- A dark panel on the front of a drone's red cover, so that the crew can see from the ground which way the nose points.
- Cover: 2 mm ASA. Its nose is a flat face that leans back 5°.
- Datum: the face's centre line, and a level line 2.7 mm above the cover's lower rim.
- Flat room above that line: 100 mm wide and 74 mm high. Past it the face rounds into roof and sides.
- It must not need holes in the cover.
- Loads: only air and washing; outdoors in full sun.
- 120 a year.

The panel only has to be dark, flat and lasting. I cut it from black ASA sheet, the same plastic as the cover. The two then grow alike in the sun, so the glue line isn't sheared, and the colour goes right through.

It is 94 mm wide and 69 mm high, which leaves 3 mm a side and 5 mm above before the cover starts to round. It therefore lies flat and glues over its whole back. The upper corners are rounded to 15 mm and the lower ones to 2 mm.

The sheet is 2 mm thick. It needs no bend, since the face is flat, and no holes, since it is glued. A laser cuts the outline from a drawing, so 120 a year need no tool.

The model, in CadQuery:

```python
"""Nose insert."""

import cadquery as cq

COVER_WALL = 2
INSERT_W = 94
INSERT_Z = (0, 69)

result = (
    cq.Workplane("XY")
    .box(INSERT_W, INSERT_Z[1] - INSERT_Z[0], COVER_WALL, centered=(True, False, False))
    .translate((0, INSERT_Z[0], 0))
    .edges("|Z and <Y")
    .fillet(2)
    .edges("|Z and >Y")
    .fillet(15)
)
```
